Beside the round motor flange of a gate drive, a plate has to carry the gate's hood. With the motor's axis as origin, it rests on two bosses with M4 threads at x = 65, y = ±24 mm, and between them on a rib, 2.5 mm wide, that runs out from the flange along y = 0 to x = 75 mm. The flange, 64 mm in radius, stands up through the plate's level, with ears of 12 mm diameter at x = 43.5, y = ±50.5 mm. The hood's fittings use 4 mm holes at x = 79, y = ±43 mm, each loaded with 50 N, and a 5 mm hole at x = 69, y = 0. It stands outdoors, and 4,000 are made a year.

All the holes and both bosses lie at one level, so a flat plate is enough. I cut it by laser from 3 mm S235 and powder coat it; 4,000 a year of so simple a shape don't need a press tool.

The inner edge follows the flange at a radius of 64.5 mm, half a millimetre clear. The plate is 120 mm long and reaches x = 87 mm. Its ends slope back, which keeps them well away from the flange's ears and their screws.

The weakest section runs through the 5 mm hole, where 10.5 mm of width is left. Fifty newtons on each end, 19 mm outside the screws, bend it with 950 N mm on 15.8 mm³, or 60 MPa. The thinnest web, 2 mm, is between the 5 mm hole and the inner edge. The rib crosses under the 5 mm hole, so the hood's fitting there can reach no deeper than the plate's 3 mm. The screw holes are 4.5 mm. The outer edge is notched to x = 80 mm in the middle, and all corners are rounded 1.5 mm.

The model, in FreeCAD:

```python
"""Side plate."""

import FreeCAD as App
import Part
from FreeCAD import Vector

CLEAR = {4: 4.5, 5: 5.5}
FLANGE_D = 128
PLATE_T = 3
PLATE_L = 120
PLATE_GAP = 0.5
PLATE_EDGE_X, PLATE_NOTCH_X, PLATE_NOTCH_L, PLATE_END_X, PLATE_HEEL = 87, 80, 42, 72, (52, 28)
PLATE_SCREW = (4, 10)
PLATE_SCREW_X = 65
PLATE_SCREW_PITCH = 48
PLATE_MID_HOLE = (69, 5)  # x, diameter
PLATE_END_HOLES = (79, 86, 4)  # x, pitch, diameter

step, end = PLATE_EDGE_X - PLATE_NOTCH_X, PLATE_L / 2
half = [(PLATE_NOTCH_X, PLATE_NOTCH_L / 2), (PLATE_EDGE_X, PLATE_NOTCH_L / 2 + step), (PLATE_EDGE_X, end), (PLATE_END_X, end), PLATE_HEEL]
points = [Vector(x, y, 0) for x, y in half + [(x, -y) for x, y in half[::-1]]]
outline = Part.Face(Part.makePolygon(points + points[:1]))
plate = outline.extrude(Vector(0, 0, PLATE_T))

# The flange's seam is turned to -x, clear of the plate
flange = Part.makeCylinder(FLANGE_D / 2 + PLATE_GAP, PLATE_T)
flange.rotate(Vector(0, 0, 0), Vector(0, 0, 1), 180)
plate = plate.cut(flange)
plate = plate.makeFillet(1.5, [e for e in plate.Edges if e.BoundBox.ZLength > PLATE_T / 2])

holes = [Part.makeCylinder(PLATE_MID_HOLE[1] / 2, PLATE_T, Vector(PLATE_MID_HOLE[0], 0, 0))]
for side in (1, -1):
    holes.append(Part.makeCylinder(CLEAR[PLATE_SCREW[0]] / 2, PLATE_T, Vector(PLATE_SCREW_X, side * PLATE_SCREW_PITCH / 2, 0)))
    holes.append(Part.makeCylinder(PLATE_END_HOLES[2] / 2, PLATE_T, Vector(PLATE_END_HOLES[0], side * PLATE_END_HOLES[1] / 2, 0)))

result = plate.cut(holes)
Part.show(result)
```
